On the turret roof of a toy tank a commander's disc turns full circle by hand and stays where it is left. Measured from its axis and the roof's surface, it turns inside a fixed ring of 60.5 mm bore and 15 mm height, round a 6 mm post that is 13 mm high and takes a screw with a 9 mm washer; an O-ring of 6 x 2 mm lies round the post's foot. It carries a gunner figure on a peg for a 9 mm hole, 14 mm behind the axis, and a cemented gun post whose hollow foot covers 8 to 28 mm ahead and is 16 mm wide outside, with 1.6 mm walls at the back and sides and none in front. A child may lean on it with 100 N, and 100,000 are wanted a year.

The friction comes from the O-ring. The hub's foot ends 1.65 mm above the roof when the washer holds its top at 13 mm, so the 2 mm ring is always squeezed by 0.35 mm. No spring is needed.

The disc is 59.6 mm across, which leaves about 0.45 mm all round in the fixed ring, and the hub's bore is 6.4 mm on the 6 mm post. The skirt ends 0.3 mm above the roof. In normal turning it floats, but under a lean it lands on the roof and relieves the hub.

I mould it as a hollow cap in high-impact polystyrene, which takes cement well. Four thin ribs under the top join hub and skirt. A pad 1.5 mm high on the top fits inside the gun post's hollow foot and sets its direction and its place sideways. As the foot is open in front, the pad doesn't stop it from sliding back: the post must be pushed forward until its back wall meets the pad's top edge, and left there while the cement dries. The gap is 1 mm at the wall's foot, but the wall leans forward by 0.5 mm over the pad's height, so the post ends up 0.5 mm ahead of its drawn place. The gunner's 9 mm hole goes straight through.

The model, in CadQuery:

```python
"""Cupola. About its own axis, z = 0 on the roof. Its hub stands on an O-ring for friction."""

import cadquery as cq

WALL = 1.6
FINE_DRAFT = 0.6  # deep walls, ribs and hubs
BOSS_D = 6
O_RING_GAP = 1.65
PLAY = 0.3
ROOF_Z = 262
CUPOLA_X = -33
CUPOLA_R = 32
DISC_Z = 275
CUPOLA_DISC_R = CUPOLA_R - WALL - 0.6
POST_Y = 8
POST_FOOT = (-25, -5)


def pad(x0, x1, y0, y1, z0, z1):
    return cq.Workplane("XY").box(x1 - x0, y1 - y0, z1 - z0, centered=False).translate((x0, y0, z0))


r, top, bore_r = CUPOLA_DISC_R, DISC_Z - ROOF_Z, BOSS_D / 2 + 0.2
x0, x1 = (x - CUPOLA_X for x in POST_FOOT)

disc = (
    cq.Workplane("XZ")
    .polyline([(bore_r, top), (r - 0.2, top), (r, PLAY), (r - 1.4, PLAY), (r - 1.7, top - WALL), (bore_r + 1.8, top - WALL),
               (bore_r + 1.65, O_RING_GAP), (bore_r + 0.15, O_RING_GAP)])
    .close()
    .revolve(360, (0, 0, 0), (0, 1, 0))
)

rib_start, rib_end = bore_r + 1, r - 1
ribs = (
    cq.Workplane("XY")
    .workplane(offset=top - 1)
    .polarArray((rib_start + rib_end) / 2, 45, 360, 4)
    .rect(rib_end - rib_start, 1)
    .extrude(-7, taper=FINE_DRAFT)
)
disc = disc.union(ribs)

peg_hole = cq.Workplane("XY", origin=(-14, 0, top - WALL)).circle(9 / 2).extrude(WALL)
disc = disc.cut(peg_hole)  # for the gunner's peg
disc = disc.union(pad(x0 + 2.6, x1 - 3, 1.7 - POST_Y, POST_Y - 1.7, top, top + 1.5))  # locates the post

result = disc
```
